- Cushions the thigh against a stiff plate that pushes it with up to 71 N at every stride.
- Datum: middle of the plate, X across the thigh, Y up.
- The plate's hollow side has a radius of 99.8 mm about a vertical axis. It is 131 mm wide and 85 mm high, with 20 mm corners.
- On one side a 38 mm webbing comes through the plate at X −56 to −52 and is folded back toward the edge. It runs straight across the hollow there, and stands up to 2.4 mm proud of it.
- Worn over thin clothing or on skin, in heat and sweat; it has to come off by hand for washing.
- The same pad should serve both legs.
- Two per set, 16,000 a year.

At 71 N the pressure over 144 × 96 mm is only about 5 kPa, so soft foam will do. Comfort depends more on the edges. The pad therefore reaches 6.5 mm beyond the plate at each side and 5.5 mm above and below, with 25 mm corners, and the thigh never meets the hard rim.

It is 7 mm thick and pressed to the plate's curve in a mould lined with its mesh cover. A flat sheet would wrinkle on the inside of the bend. Hook-and-loop tape holds it and lets it peel off for washing.

On the plate's side a recess, 40 mm high and 2.2 mm deep, swallows the folded webbing, which would otherwise press through as a ridge. Where the webbing stands highest, 0.2 mm is left over, and the soft foam gives way by that much. On the thigh's side the mesh lies 1 mm below a raised border. The pad is symmetric above and below, so turning it upside down makes it fit the other leg.

The part in build123d (millimetres):

```python
"""Thigh pad. Z points away from the thigh, and the origin lies 6.2 mm in front of the middle of the plate's hollow side."""

import math
from functools import cache
from build123d import *

MOULD_DRAFT = 1
PLATE_ARC = -106
PLATE_OUT = 102
PLATE_T = 2.2
THIGH_PAD_T, THIGH_PAD_HALF, THIGH_PAD_H, THIGH_PAD_END = 7, 72, 96, -43.5
SLOT_X = -56.2
CUT, KEEP = Mode.SUBTRACT, Mode.INTERSECT


def shape(points, z=0, on=Plane.XY):
    """A flat face through the corners (x, y) or (x, y, radius), at the height z over a plane."""
    if sum(a[0] * b[1] - a[1] * b[0] for a, b in zip(points, [*points[1:], points[0]])) < 0:
        points = points[::-1]
    spots, runs = [Vector(p[0], p[1], z) for p in points], []
    for i, (p, here) in enumerate(zip(points, spots)):
        back, ahead = (spots[i - 1] - here).normalized(), (spots[(i + 1) % len(spots)] - here).normalized()
        r, half = p[2] if len(p) > 2 else 0, math.radians(back.get_angle(ahead)) / 2
        leg = r / math.tan(half)
        runs.append((here + back * leg, here + (back + ahead).normalized() * (r / math.sin(half) - r), here + ahead * leg) if r else (here,))
    edges = []
    for run, following in zip(runs, runs[1:] + runs[:1]):
        if len(run) == 3:
            edges.append(Edge.make_three_point_arc(*run))
        if (run[-1] - following[0]).length > 1e-6:
            edges.append(Edge.make_line(run[-1], following[0]))
    return on * Face(Wire(edges))


def field(x0, x1, y0, y1, r=0, z=0, on=Plane.XY):
    return shape([(x0, y0, r), (x1, y0, r), (x1, y1, r), (x0, y1, r)], z, on)


def rect(w, h, r=0, at=(0, 0), z=0, on=Plane.XY):
    return field(at[0] - w / 2, at[0] + w / 2, at[1] - h / 2, at[1] + h / 2, r, z, on)


def disc(d, at=(0, 0), z=0, on=Plane.XY):
    return Face(Wire.make_circle(d / 2, Plane(on.from_local_coords((*at, z)), on.x_dir, on.z_dir)))


def thigh_arc(inner, outer):
    """A shell round the thigh's axis."""
    with BuildPart() as shell:
        extrude(shape([(-95, 5), (-95, -60), (95, -60), (95, 5)], on=Plane.XZ), 60, both=True)
        extrude(disc(2 * outer, (0, PLATE_ARC), on=Plane.XZ), 60, both=True, mode=KEEP)
        extrude(disc(2 * inner, (0, PLATE_ARC), on=Plane.XZ), 60, both=True, mode=CUT)
    return shell.part


@cache
def make_thigh_pad():  # foam, moulded under its mesh cover
    outer = PLATE_OUT - PLATE_T
    with BuildPart() as pad:
        add(thigh_arc(outer - THIGH_PAD_T, outer))
        extrude(rect(2 * THIGH_PAD_HALF, THIGH_PAD_H, 25, z=THIGH_PAD_END), 48, taper=0.6, mode=KEEP)
        with BuildPart(mode=CUT):  # the mesh lies sunk in its binding
            add(thigh_arc(80, outer - THIGH_PAD_T + 1))
            extrude(rect(2 * THIGH_PAD_HALF - 15, THIGH_PAD_H - 13, 19, z=-48), 48, taper=MOULD_DRAFT, mode=KEEP)
        with BuildPart(mode=CUT):  # room for the webbing
            add(thigh_arc(outer - 2.2, outer + 1))
            extrude(field(-80, SLOT_X + 5.5, -20, 20, z=-48), 48, taper=-0.6, mode=KEEP)
    return pad.part


result = make_thigh_pad()
```
